This shaft swings a pair of climbing flippers, one on each side of a tracked robot. Measure everything from the robot's middle plane, along the shaft's axis.

A gear with a 20 mm bore and two opposite 6 mm keyways sits from 0.5 to 19 mm on one side. On both sides there is a ball bearing of 20 mm bore from 170 to 177 mm, with a lip seal just inside it. The flipper hubs run from 177 to 214 mm, bore 20 mm, each with one 6 mm keyway, and both flippers must point the same way. An end cap, pulled on by an M8 screw, retains each hub; the screw's pull must not squeeze hub or bearings.

The drive gives 160 N m and slips at 200 N m, which one flipper may have to take alone. We need 60 a year.

All the bores are 20 mm, so the shaft can be one plain diameter. I cut it from ground, hardened shafting, which already has the finish that bearings and seals need. Only facing, tapping and key seats remain.

It is 428.4 mm long. Each end stands 0.2 mm beyond its hub, so the cap seats on the shaft and the screw's pull stays out of hub and bearings. The ends have M8 threads 18 mm deep and 1 mm chamfers to lead into the seals.

The key seats are 3.5 mm deep. Two opposite seats, 22 mm long, serve the gear; one of 28 mm serves each flipper. Both end seats lie on the same side, which aligns the flippers. The weakest section is at the gear: with both seats cut, its torsional modulus is about 1,285 mm³, and 200 N m gives 156 MPa.

The model, in CadQuery:

```python
"""Swing shaft."""

import cadquery as cq

BEAM_HUB_END = 214
SHAFT_D = 20
KEY_WIDTH = 6
KEY_SEAT = 6.5
END_FLOAT = 0.2
PITCH = {8: 1.25}
PRESS = 0.01


def tapped(body, face, m, depth):
    """A blind thread, with the tap drill two pitches deeper."""
    core = round(m - PITCH[m], 1)
    return body.faces(face).workplane().cboreHole(core, m, depth, depth + 2 * PITCH[m])


SHAFT_END, SHAFT_KEYS = BEAM_HUB_END + END_FLOAT, ((11.75, 22), (195, 28), (-195, 28))

shaft = cq.Workplane("XY").cylinder(2 * SHAFT_END, SHAFT_D / 2).edges("%CIRCLE").chamfer(1)

for low, keys in ((KEY_SEAT, SHAFT_KEYS), (-SHAFT_D, SHAFT_KEYS[:1])):
    for z, length in keys:  # DIN 6885 key seats
        seat = (
            cq.Workplane("YZ", origin=(low, 0, z))
            .slot2D(length, KEY_WIDTH - 2 * PRESS, 90)
            .extrude(SHAFT_D - KEY_SEAT)
        )
        shaft = shaft.cut(seat)

for end in (">Z", "<Z"):
    shaft = tapped(shaft, end, 8, 18)

result = shaft
```
